Ten of these, hinged together, close into a tyre on a toothed wheel; nineteen make a track round two such wheels with axles 77.4 mm apart. Radii are from the wheel's axis, widths about the middle of its tread, in mm.

- Drum: radius 23.7, 18.6 wide.
- Rims on both sides: radius 26, 24 wide overall.
- Teeth: ten, 5.4 across at the root, 3 high, 36° apart.
- Hinge pin: steel, 2 × 20, with ridges on its middle third that swell it to 2.15.
- Hinge pitch: 17.2, which suits both ring and track.
- Pull in the track: 4.3 N. Floor load on one link: up to 45 N.
- Children assemble them with pliers, and the pins mustn't creep out.
- 4,000 a year, for indoor floors.

Each link must hinge on the next, take a tooth and stay on the drum. One end is a tongue 4.8 mm wide, the other two prongs 6 mm apart, and the gap left between them is the tooth's window.

The pin's ridges sit at its middle, so the tongue grips them in a hole drilled to 2 mm. The prongs turn freely on printed 2.4 mm holes. Chamfers at every mouth lead the pin in.

At 17.2 mm pitch the hinges lie at radius 27.8, so the pins clear the rims' radius by 0.8 mm. The body is 5 mm thick and 18 mm wide, which leaves 0.27 mm over the drum and 0.3 mm each side. Ears 23.4 mm across reach over the rims.

The worst load is 45 N on a hinge, 4.2 mm from the tongue's root. On a section 4.8 × 5 mm that makes 9.5 MPa, which PLA carries, printed flat with the tread down.

The part in CadQuery (millimetres):

```python
"""Link. The origin lies midway between its hinges, 26.5 mm from the wheel's axis in a closed tyre; x runs toward the tongue, y across, z outward to the tread."""

import cadquery as cq

SIDES = (1, -1)  # left, right
LINK_PITCH = 17.2
LINK_T = 5
LINK_W = 18
WINDOW_W, WINDOW_END, BAR_END, TONGUE_W = 6, 0.4, 4.4, 4.8
EAR_SPAN, EAR_L, EAR_T, EAR_R, LINK_EDGE = 23.4, 7.8, 2.7, 0.8, 0.3
PIN_D = 2
PIN_TIGHT, PIN_FREE = PIN_D, 2.4  # drilled in the tongue, printed in the prongs

link = (
    cq.Workplane("XZ")
    .slot2D(LINK_PITCH + LINK_T, LINK_T)
    .extrude(LINK_W / 2, both=True)
    .faces("|Y")
    .edges()
    .chamfer(LINK_EDGE)
)

# Ears that reach over the wheel's rims
ears = (
    cq.Workplane("XY", origin=(0, 0, LINK_T / 2 - EAR_T))
    .box(EAR_L, EAR_SPAN, EAR_T, centered=(True, True, False))
    .edges("|Z")
    .fillet(EAR_R)
    .faces(">Z")
    .edges()
    .chamfer(LINK_EDGE)
)

# The window leaves two prongs, the two corners a tongue
window = cq.Workplane("XY", origin=(WINDOW_END - LINK_PITCH, 0, 0)).box(
    LINK_PITCH, WINDOW_W, 2 * LINK_T, centered=(False, True, True)
)
corners = (
    cq.Workplane("XY")
    .pushPoints([(BAR_END, s * (TONGUE_W + LINK_W) / 2) for s in SIDES])
    .box(LINK_PITCH, LINK_W, 2 * LINK_T, centered=(False, True, True))
)

pins = (
    cq.Workplane("XZ")
    .moveTo(-LINK_PITCH / 2, 0)
    .circle(PIN_FREE / 2)
    .moveTo(LINK_PITCH / 2, 0)
    .circle(PIN_TIGHT / 2)
    .extrude(LINK_W / 2, both=True)
)

link = link.union(ears).cut(window).cut(corners).cut(pins)

# Every mouth of the pin holes leads the pin in
link = link.edges("%CIRCLE").filter(lambda e: e.IsClosed()).chamfer(LINK_EDGE)

result = link
```
